A small motor turns a robot's forearm through a gear pair and a 100:1 reducer. The motor's pinion is done: 14 teeth, module 0.8, 20°, 7 mm wide. You have the mating gear on the reducer's input shaft, 80 a year.

From the reducer's back face: the shaft is 15 mm across with a flat 0.8 deep, and reaches 18 mm out. The pinion runs 16 mm from it, between 3 and 10 mm. The pocket round the gear has a radius of 13 mm and is 12 mm deep.

The shaft turns at about 500 rpm. A clutch after the reducer slips at 36 N m, so with losses the gear sees some 0.5 N m, in both directions. The shaft's bearings are inside the reducer and must not take any press force during assembly. The space is closed and greased.

Centres of 16 mm at module 0.8 make 40 teeth in all, so this gear has 26. Its tips reach radius 11.2, inside the 13 mm pocket, and it is as wide as the pinion.

The load is light: 0.5 N m at a pitch radius of 10.4 mm is 48 N on a tooth. Tempered 42CrMo4 carries that without hardening, and blackening is enough in grease.

The bore decides more. Between a 15 mm shaft and the tooth roots there is only 1.9 mm of steel, which leaves no room for a key or a set screw. The bore therefore has a flat that matches the shaft's and carries the torque. It is 0.05 mm larger than the shaft, so the gear slides on by hand and retaining compound fixes it.

The blank is turned, the bore broached, and the teeth are hobbed on that bore so that they run true. They are thinned a little for backlash.

CAD program (CadQuery, mm):

```python
"""Roll gear; z = 0 is its face toward the reducer, 3 mm out from the reducer's back face."""

from math import acos, cos, degrees, pi, radians, sin, sqrt
import cadquery as cq

BACKLASH = 0.12
BOND_PLAY = 0.05  # retaining compound fills the play of a bonded hub
REDUCER_SHAFT = 15
INPUT_FLAT = 0.8
ROLL_MODULE = 0.8
ROLL_GEAR_TEETH = 26


def polar(r, angle):
    return r * cos(radians(angle)), r * sin(radians(angle))


def gear_outline(module, teeth, first=0, addendum=1):
    """Involute teeth of 20 degrees, the first one centred on that angle."""
    pitch_r = module * teeth / 2
    base, tip, root = pitch_r * cos(radians(20)), pitch_r + addendum * module, pitch_r - 1.25 * module
    involute = lambda r: sqrt(max(r * r / base / base - 1, 0)) - acos(min(base / r, 1))
    half = lambda r: degrees((pi * module - BACKLASH) / 4 / pitch_r + involute(pitch_r) - involute(r))
    low = max(base, root)
    mid = (low + tip) / 2
    step = 360 / teeth
    wp = cq.Workplane("XY").moveTo(*polar(root, first - half(low)))
    for k in range(teeth):
        a = first + step * k
        if low > root:
            wp = wp.lineTo(*polar(low, a - half(low)))
        wp = (
            wp.threePointArc(polar(mid, a - half(mid)), polar(tip, a - half(tip)))
            .threePointArc(polar(tip, a), polar(tip, a + half(tip)))
            .threePointArc(polar(mid, a + half(mid)), polar(low, a + half(low)))
        )
        if low > root:
            wp = wp.lineTo(*polar(root, a + half(low)))
        wp = wp.threePointArc(polar(root, a + step / 2), polar(root, a + step - half(low)))
    return wp.close()


SMALL_GEAR_W = 7

# flats carry the torque, and all are bonded
bore_r = (REDUCER_SHAFT + BOND_PLAY) / 2
flat = bore_r - INPUT_FLAT
half_flat = sqrt(bore_r**2 - flat**2)
bore = (
    cq.Workplane("XY")
    .moveTo(flat, half_flat)
    .threePointArc((-bore_r, 0), (flat, -half_flat))
    .close()
    .extrude(SMALL_GEAR_W)
)

result = gear_outline(ROLL_MODULE, ROLL_GEAR_TEETH).extrude(SMALL_GEAR_W).cut(bore)
```
